- Closes the shaft end of a 50 W servo motor and carries the motor on a machine. 100,000 a year.
- Datum: the mounting face on the shaft axis, in mm.
- Machine: 30 H7 bore; two M4 screws on a 46 circle, at 45° and 225°.
- Shaft: 10 diameter where it passes, 6,000 rpm.
- Ball bearing 8 x 19 x 6, from 1.3 in front of the datum to 4.7 behind. Its outer ring is held both ways against 159 N radial and 59 N rearward.
- Frame: flat end 5 behind the datum, bore 35.2, sealed to IP65 by a 35.5 x 1 O-ring; a 2 mm pin at (12.3, -17.5) clocks it.
- Two M3 screws arrive from behind at (-17, 17) and (17, -17), and end 0.7 short of the datum.
- The winding's end, a ring of 24 to 33.2 diameter, comes to 3.8 behind the datum. Outside it, resin fills the frame's bore up to 6.8 behind the datum.
- 15 W of heat passes to the machine.

One piece has to locate machine, bearing and frame on one axis and pass heat on. I die-cast it in A380 and turn the fits.

The plate is 40 mm square and 5 mm thick. The 2.5 mm pilot is turned to 29.99, for 30 h7. The bearing seat reaches forward into the pilot, so the shaft overhangs less. It is bored to 18.99 to grip the outer ring, and its shoulder is relieved inside so that it touches that ring only. Behind the bearing, a 20 mm groove takes a retaining ring. The 59 N push bears there on π/4 × (20² - 19²) = 31 mm², about 2 MPa.

A ring-shaped recess, 3.4 mm behind the mounting face at its floor, clears the winding by 0.4 mm there and by 0.15 mm round the outside. Outside it a 35.16 mm spigot centres the frame with 0.04 mm of play. The O-ring groove is 0.8 mm deep, which squeezes the cord by 20 %. The M3 holes go right through, for 4.3 mm of thread.

The model, in CadQuery:

```python
"""Flange."""

from math import cos, radians, sin, tan
import cadquery as cq

FLANGE, FLANGE_T, FLANGE_R, FLANGE_EDGE = 40, 5, 2.5, 0.3
PILOT_D, PILOT_H = 29.99, 2.5  # 30 h7 pilot
BOLT_CIRCLE, BOLT_HOLE = 46, 4.5  # two M4 screws on a 46 circle
SHAFT_HOLE = 10.5
RECESS, RECESS_FLOOR = (22.7, 33.5), -3.4  # ring-shaped room for the front end of the winding
TIE = 17
TIE_D = 3
CAST_DRAFT = 2.2
CORE_DRAFT = 5
CAST_R = 0.6
LEAD_IN = 0.3
FRONT_BORE = 35.2
SPIGOT_H = 1.6
SPIGOT_PLAY = 0.04
PIN_AT = (12.3, -17.5)
PIN_D = 2
PIN_SEAT = 2.5
CORD, GROOVE_W, GROOVE_DEPTH = 1, 1.5, 0.8  # O-ring in the joint with the frame
FRONT_RING = 35.5
FRONT_BEARING, FRONT_BEARING_Z = (8, 19, 6, 11.5), -4.7  # 698: bore, outside, width, inner ring
SEAT_RELIEF = 3.2
FRONT_SEAT_D = 18.99
CLIP_GROOVE = 20
CLIP_GROOVE_W = 1.1
TIE_SPOTS = [(-TIE, TIE), (TIE, -TIE)]


def polar(radius, angle):
    return radius * cos(radians(angle)), radius * sin(radians(angle))


BOLT_SPOTS = [polar(BOLT_CIRCLE / 2, angle) for angle in (45, 225)]


def turned(*points):
    """A solid turned about Z, from (radius, z) points."""
    return cq.Workplane("XZ").polyline(points).close().revolve(360, (0, 0, 0), (0, 1, 0))


def tube(bore, outside, start, end):
    return turned((bore / 2, start), (outside / 2, start), (outside / 2, end), (bore / 2, end))


def flange_recess():
    """The room round the bearing hub; its outer wall is cast with draft, and then bored."""
    inner, outer = [d / 2 for d in RECESS]
    mouth = -FLANGE_T - SPIGOT_H
    lean = tan(radians(CORE_DRAFT + 0.5))
    top, depth = mouth - 0.5, RECESS_FLOOR - mouth
    recess = turned((inner - 0.5 * lean, top), (inner + depth * lean, RECESS_FLOOR), (outer, RECESS_FLOOR), (outer, top))
    return recess.edges(">Z").edges(cq.selectors.RadiusNthSelector(0)).fillet(CAST_R)


def groove_diameters(bore):
    """Inner and outer wall of a face O-ring's groove."""
    middle = bore + CORD + 0.2
    return middle - GROOVE_W, middle + GROOVE_W


def ring_groove(bore):
    return tube(*groove_diameters(bore), 0, GROOVE_DEPTH)


def dowel_hole():
    """Reamed for an m6 dowel, below z = 0."""
    r, drill, depth = PIN_D / 2, (PIN_D - 0.2) / 2, PIN_SEAT + 0.6
    return turned((0, 0), (r, 0), (r, -PIN_SEAT), (drill, -PIN_SEAT), (drill, -depth), (0, -depth - drill * tan(radians(20))))


pilot, spigot, seat = PILOT_D / 2, (FRONT_BORE - SPIGOT_PLAY) / 2, FRONT_SEAT_D / 2
back, shoulder, c = -FLANGE_T - SPIGOT_H, FRONT_BEARING_Z + FRONT_BEARING[2], LEAD_IN

outline = cq.Sketch().rect(FLANGE, FLANGE).vertices().fillet(FLANGE_R).reset()
flange = (
    cq.Workplane("XY")
    .placeSketch(outline)
    .extrude(-FLANGE_T, taper=CAST_DRAFT)
    .faces(">Z")
    .edges()
    .chamfer(FLANGE_EDGE)
    .union(turned((0, PILOT_H), (pilot - c, PILOT_H), (pilot, PILOT_H - c), (pilot, 0), (0, 0)))
    .union(turned((0, -FLANGE_T), (spigot, -FLANGE_T), (spigot, back + c), (spigot - c, back), (0, back)))
    .cut(flange_recess())
)

# bearing seat; its shoulder is relieved, to bear on the outer ring only
bearing_seat = turned(
    (0, PILOT_H),
    (SHAFT_HOLE / 2, PILOT_H),
    (SHAFT_HOLE / 2, shoulder + c),
    (seat - SEAT_RELIEF / 2, shoulder + c),
    (seat - SEAT_RELIEF / 2, shoulder),
    (seat, shoulder),
    (seat, back + c),
    (seat + c, back),
    (0, back),
)
flange = (
    flange.cut(bearing_seat)
    .cut(tube(0, CLIP_GROOVE, FRONT_BEARING_Z, FRONT_BEARING_Z - CLIP_GROOVE_W))
    .cut(ring_groove(FRONT_RING).translate((0, 0, -FLANGE_T)))
    .copyWorkplane(cq.Workplane("XY", origin=(0, 0, PILOT_H)))
    .pushPoints(BOLT_SPOTS)
    .hole(BOLT_HOLE)
    .copyWorkplane(cq.Workplane("XY", origin=(0, 0, PILOT_H)))
    .pushPoints(TIE_SPOTS)
    .hole(TIE_D)
    .cut(dowel_hole().rotate((0, 0, 0), (1, 0, 0), 180).translate((*PIN_AT, -FLANGE_T)))
)

result = flange
```
